This is the first compound gear behind a servo's motor. It turns freely on a fixed Ø1.3 pin, at up to about 7,000 rpm, and passes on 0.02 N m at stall.

Heights are from its lower face, which runs on a shim. Both mates are on one axis, 4.5 mm from the pin, and all teeth are 20° stubs of module 0.15. The motor pinion has 9 teeth, shift +0.4, and spans z −0.25 to 0.55; backlash 0.03. The next wheel has 46 teeth, shift −0.6, and spans z 0.6 to 1.4; backlash 0.02. That wheel is lowered into mesh from above.

A fixed bridge leaves a slit for the lower part of the gear: Ø8.2, ceiling at z 0.7. Another gear rests on top at z 1.55, and from that height up a large wheel sweeps to within 1.26 of the pin's axis. Greased, −20 to 65 °C. The pins come graded in steps of 0.002. Our hobs stop at module 0.3. We need 5,000 a year.

Centres of 4.5 at module 0.15 mean 60 teeth a pair, so this gear has 51 teeth below and 14 above. Our hobs can't cut them. It is moulded in one piece from 8620 powder, the like of 16MnCr5, then case hardened against wear.

The wheel is 0.45 thick and 7.8 across, which fits the slit with 0.2 all round. The whole gear is 1.55 high and carries its neighbour on its end.

The tight spot is the metal between the pinion's roots and the pin. Shifting the pinion out by 0.6 modules moves the roots out by about 0.06 and leaves a rim of 0.30 round the bore. The bore is 1.305, only 0.005 over the pin; it is broached before hardening, then gauged and matched.

A 0.2 chamfer round the pinion's top leads the next wheel into mesh and keeps the tips clear of the large wheel passing above.

The model, in CadQuery:

```python
"""Gear 1."""

import math
import cadquery as cq

FINE_LEAD_IN = 0.1  # where a wall or seat can spare no more, and the mating piece brings the rest
PRESSURE_ANGLE, ADDENDUM = 20, 0.9  # the addendum in modules
PINION_FLANK, WHEEL_FLANK = 0.85, 0.7  # how deep the involute runs, in modules: a wheel's tips clear its pinion's root arcs

# module, count, shift, backlash, flank depth
WHEEL_1 = (0.15, 51, -0.4, 0.03, WHEEL_FLANK)
PINION_1 = (0.15, 14, 0.6, 0.02, PINION_FLANK)
LONG_PIN_D = 1.3
BORE_PLAY = 0.005
WHEEL_1_W = 0.45
GEAR_1_H = 1.55
TOOTH_CHAMFER = 0.2  # on pinion 1: leads wheel 2 into mesh, and keeps clear of the large wheel above


def polar(r, angle):
    return r * math.cos(angle), r * math.sin(angle)


def tip_radius(teeth):
    m, count, shift = teeth[:3]
    return m * (count / 2 + ADDENDUM + shift)


def tooth_outline(teeth):
    """A spur gear with one tooth on +x. Each root is one arc, tangent to both its flanks."""
    m, count, shift, backlash, flank_depth = teeth
    alpha, pitch_r, step = math.radians(PRESSURE_ANGLE), m * count / 2, 2 * math.pi / count
    base_r = pitch_r * math.cos(alpha)
    thickness = m * (math.pi / 2 + 2 * shift * math.tan(alpha)) - backlash / 2
    base_half = thickness / (2 * pitch_r) + math.tan(alpha) - alpha
    foot, tip = [math.sqrt(max((r / base_r) ** 2 - 1, 0)) for r in (pitch_r + m * (shift - flank_depth), tip_radius(teeth))]
    arcs = 2 if count < 40 else 1
    rolls = [foot + (tip - foot) * k / (2 * arcs) for k in range(2 * arcs + 1)]
    flank = [(base_r * math.hypot(1, roll), base_half - roll + math.atan(roll)) for roll in rolls]
    (foot_r, foot_half), (tip_r, tip_half) = flank[0], flank[-1]
    along, across = polar(foot_r, step / 2 - foot_half)
    slope = step / 2 - base_half + foot
    root_r = along - across * (1 - math.sin(slope)) / math.cos(slope)

    outline = cq.Workplane("XY").moveTo(*polar(foot_r, -foot_half))
    for k in range(count):
        at = k * step
        rising = [polar(r, at - half) for r, half in flank]
        falling = [polar(r, at + half) for r, half in reversed(flank)]
        for n in range(arcs):
            outline = outline.threePointArc(rising[2 * n + 1], rising[2 * n + 2])
        outline = outline.threePointArc(polar(tip_r, at), polar(tip_r, at + tip_half))
        for n in range(arcs):
            outline = outline.threePointArc(falling[2 * n + 1], falling[2 * n + 2])
        outline = outline.threePointArc(polar(root_r, at + step / 2), polar(foot_r, at + step - foot_half))
    return outline.close()


def end_chamfer(r, z, size):
    """The ring that cuts a 45 degree chamfer round the upper end of teeth."""
    return (
        cq.Workplane("XZ")
        .polyline([(r - size, z), (r + size, z), (r + size, z - 2 * size)])
        .close()
        .revolve(360, (0, 0, 0), (0, 1, 0))
    )


wheel = tooth_outline(WHEEL_1).extrude(WHEEL_1_W)
pinion = (
    tooth_outline(PINION_1)
    .extrude(GEAR_1_H)
    .cut(end_chamfer(tip_radius(PINION_1), GEAR_1_H, TOOTH_CHAMFER))
)

bore_d = LONG_PIN_D + BORE_PLAY
result = (
    wheel.union(pinion)
    .faces(">Z")
    .workplane(origin=(0, 0, 0))
    .cskHole(bore_d, bore_d + 2 * FINE_LEAD_IN, 90)
)
```
